Two of these carry the top deck of a serving robot back from its neck. The deck's floor is a 2 mm steel sheet, too limp to reach out by itself.

Datum: the sheet's top, on the robot's vertical axis; x across, y to the rear, mm. Each piece lies on the sheet at x = 100 or -100. There a 20 mm square steel strut comes up through a window in the sheet and ends level with its top, from y = -192 to -172. The piece joins the strut and the sheet for good.

The sheet runs back to y = 258. The worst load is 10 kg of dishes at y = 240, shared by both pieces. The free space is x = 88 to 113 (mirrored on the other side) and 60 high, and ends at y = 235. In front it ends at the deck's smoked band, whose inside slopes back from y = -201 at the sheet to y = -191 at 60 high. It is dry and covered. At two a robot, order 2,000 a year.

Each piece is a cantilever from its strut. With half of 98 N at y = 240, the lever to the strut's rear edge is 412 mm, so the moment is 49 × 0.412 = 20 N m.

A 20 × 20 × 2 mm square tube of S235 has a section modulus of about 725 mm³, which gives 28 MPa. Treated as carrying the load alone, it sags about 0.75 mm. It matches the strut's width, so the two weld together along flat faces, and its flat underside takes stitch welds to the sheet.

The tube is sawn square at both ends, 394 mm long, with no holes. It starts 2 mm in front of the strut, which leaves a ledge for the weld, and ends at y = 200; the sheet needs no rail over its last 58 mm. In x it fills 90 to 110, inside the free space. Mild steel welds readily to the strut and sheet, and all are powder coated together afterwards.

CAD program (build123d, mm):

```python
"""Deck rail.

Drawn with its front end at y = 0 and its middle line on the y axis. On the robot that end lies at y = -194, and the middle line 10 above the sheet.
The heights below are from the floor; the sheet's top is at DECK_CARRIER_Z.
"""

import math
from build123d import *

LEAN = 12
HEAD_PLAN, HEAD_R = (92, -74, 126.5), 136  # the deck's outline at height LIP_TOP: its corners' centres (half width, front, rear) and their radius
LIP_TOP = 1037
TUBE = 20
TUBE_WALL = 2
TUBE_R = 3
RAIL_END = 200
STRUT_DEEP = 18  # behind the neck's front
DECK_CARRIER_Z = 1034


def tan(degrees):
    return math.tan(math.radians(degrees))


def cos(degrees):
    return math.cos(math.radians(degrees))


def neck_y(z, deep=0):
    """y at height z of the leaning plane that lies so deep behind the neck's front."""
    return HEAD_PLAN[1] - HEAD_R + (z - LIP_TOP) * tan(LEAN) + deep / cos(LEAN)


DECK_RAIL_FRONT = neck_y(DECK_CARRIER_Z, STRUT_DEEP) - TUBE_WALL
width = TUBE
height = TUBE
plane = Plane.XZ
start = DECK_RAIL_FRONT - RAIL_END
end = 0
wall = TUBE_WALL

with BuildPart() as length:
    with BuildSketch(plane.offset(start)):
        RectangleRounded(width, height, TUBE_R)
        RectangleRounded(width - 2 * wall, height - 2 * wall, TUBE_R - wall, mode=Mode.SUBTRACT)
    extrude(amount=end - start)

result = length.part
```
